We need a cover for the open side of a kiosk robot's upper arm, where the wiring runs. Datum is the arm's rim face, with the shoulder axis at x 0, z 0 and the elbow axis at z 345. The rim follows six arcs joined by tangents (centre x, z, radius): 3, 0, 67; 310, 150, 400; 80, 234, 170; 0, 345, 54; then two hollow ones, 167, 222, 150 and 177, 147, 160.

A seal on the rim is 1 mm thick when squeezed. The arm has M4 threads, 9 deep, at (-64, 36), (28, 66), (-79, 163), (7, 163), (-60, 318) and (15, 271). Wires loop up to 20 mm above the rim near the shoulder axis and 16 mm near the elbow. Nothing may stand more than 45 mm above it.

It sees steam, milk, daily wiping and knocks, carries no load, and comes off for service. White; 400 a year.

The cover must clear a 20 mm loop of wire, shed milk and survive being taken off. PC-ABS is tough and can be moulded white, so it needs no paint. At 400 a year one simple mould is enough.

The shell is 2.5 mm thick and follows the arm's outline. It rises 28 mm above its own rim, which leaves 25.5 mm of room inside at the middle. Its sides lean inward from the rim up, so it leaves the mould without slides, and milk runs off it except in the screw recesses.

Each of the six screws stands in a tapered recess whose floor is 11 mm above the rim. Below it a boss with a wall of about 2 mm has a hole that narrows from 6.7 to 6.5 mm, for a pressed steel bush. The bush stands on the arm, so the screw clamps steel, the plastic does not creep, and the seal is squeezed to its 1 mm and no further.

The part in build123d (millimetres):

```python
"""Cable side cover. y points out of the arm, whose rim face is at y = 80; the cover's own rim is at y = 81, on the squeezed seal."""

import math
from collections import namedtuple
from build123d import *

UPPER_ARM = 345
GASKET = 1
SHELL = 2.5
ARM_SEAM_Y = 80
ELBOW_R = 54
ARM_ARCS = [(3, 0, 67), (310, 150, 400), (80, 234, 170), (0, UPPER_ARM, ELBOW_R), (167, 222, -150), (177, 147, -160)]
ARM_COVER_ROWS = [(0, 0), (0.6, 5), (2.6, 11), (6.5, 17), (12.5, 22), (20, 25.3), (28, 27), (36, 27.8), (42, 28)]  # inset, height


def side(y, x=0, z=0):
    """Looks outward along y. The drives are at -y, the harness at +y."""
    return Plane((x, y, z), x_dir=(1, 0, 0), z_dir=(0, math.copysign(1, y), 0))


def arm_outline(inset, y):
    arcs = [(x, z, r - inset) for x, z, r in ARM_ARCS]
    pairs = list(zip(arcs, arcs[1:] + arcs[:1]))
    normals = [math.atan2(b[1] - a[1], b[0] - a[0]) + math.acos((a[2] - b[2]) / math.dist(a[:2], b[:2])) for a, b in pairs]
    on = lambda arc, angle: Vector(arc[0] + arc[2] * math.cos(angle), y, arc[1] + arc[2] * math.sin(angle))
    edges = []
    for k, (arc, following) in enumerate(pairs):
        start, end = normals[k - 1], normals[k]
        middle = start + (end - start) % math.copysign(math.tau, -arc[2]) / 2
        edges += [Edge.make_three_point_arc(on(arc, start), on(arc, middle), on(arc, end)), Edge.make_line(on(arc, end), on(following, end))]
    return Wire(edges)


def pillow(way, wall=0.0):
    """An upper arm cover as a solid, or the room inside its wall."""
    rows, wires = ARM_COVER_ROWS, []
    for k, (inset, height) in enumerate(rows):
        a, b = rows[max(k - 1, 0)], rows[min(k + 1, len(rows) - 1)]
        slope = math.atan2(b[1] - a[1], b[0] - a[0])
        wires.append(arm_outline(inset + wall * math.sin(slope), way * (ARM_SEAM_Y + GASKET + height - wall * math.cos(slope))))
    return Solid.make_loft(wires)


def spot(plane, point):
    return Plane(plane.from_local_coords(point), x_dir=plane.x_dir, z_dir=plane.z_dir)


def spun(profile, plane=Plane.XY):
    """A closed (radius, z) profile revolved about the plane's normal."""
    outline = Wire.make_polygon([plane.from_local_coords((r, 0, z)) for r, z in profile])
    return Solid.revolve(Face(outline), 360, Axis(plane.origin, plane.z_dir))


BUSH = {3: 5, 4: 6.5}


def peg(plane, r0, r1, z0, z1, reach=0):
    """A tapered boss or recess, drawn out along the plane's x by reach."""
    if not reach:
        return spun([(0, z0), (r0, z0), (r1, z1), (0, z1)], plane)
    ends = [Wire([Edge.make_three_point_arc((0, r), (-r, 0), (0, -r)), Edge.make_line((0, -r), (reach, -r)),
                  Edge.make_three_point_arc((reach, -r), (reach + r, 0), (reach, r)), Edge.make_line((reach, r), (0, r))]) for r in (r0, r1)]
    return Solid.make_loft([plane.offset(z) * end for z, end in zip((z0, z1), ends)], ruled=True)


ARM_SCREWS = {-1: [(-56, -2), (42, 46), (-79, 163), (7, 163), (-45, 345), (35, 308)], 1: [(-64, 36), (28, 66), (-79, 163), (7, 163), (-60, 318), (15, 271)]}


def arm_points(way, points):
    return [(x, -way * z) for x, z in points]


Cover = namedtuple("Cover", "outer room holes")
ARM_COVER_SEAT = 11


def shelled(outer, room, rim, screws, d, seat, centre=None):
    """With a centre, the recesses are notches that open away from it."""
    r, holes = d + 0.8, []
    for u, v in screws:
        at = Plane(spot(rim, (u, v)).location * Rot(0, 0, math.degrees(math.atan2(v - centre[1], u - centre[0])) if centre else 0))
        reach = 20 if centre else 0
        outer = outer.cut(peg(at, r, r + 1.2, seat, seat + 45, reach))
        room = room.cut(peg(at, r + 2, r + 3.2, seat - SHELL if seat > 5 else -2, seat + 45, reach))
        if seat > 5:
            room = room.cut(peg(at, BUSH[d] / 2 + 1.9, BUSH[d] / 2 + 2.2, -2, seat - 1))
        holes.append(peg(at, BUSH[d] / 2 + seat / 110, BUSH[d] / 2, 0, seat))
    return Cover(outer, room.solids().sort_by(SortBy.VOLUME)[-1], holes)


def arm_cover(way):
    return shelled(pillow(way), pillow(way, SHELL), side(way * (ARM_SEAM_Y + GASKET)), arm_points(way, ARM_SCREWS[way]), 4, ARM_COVER_SEAT)


cover = arm_cover(1)

with BuildPart() as piece:
    add(cover.outer)
    add([cover.room, *cover.holes], mode=Mode.SUBTRACT, clean=False)

result = piece.part
```
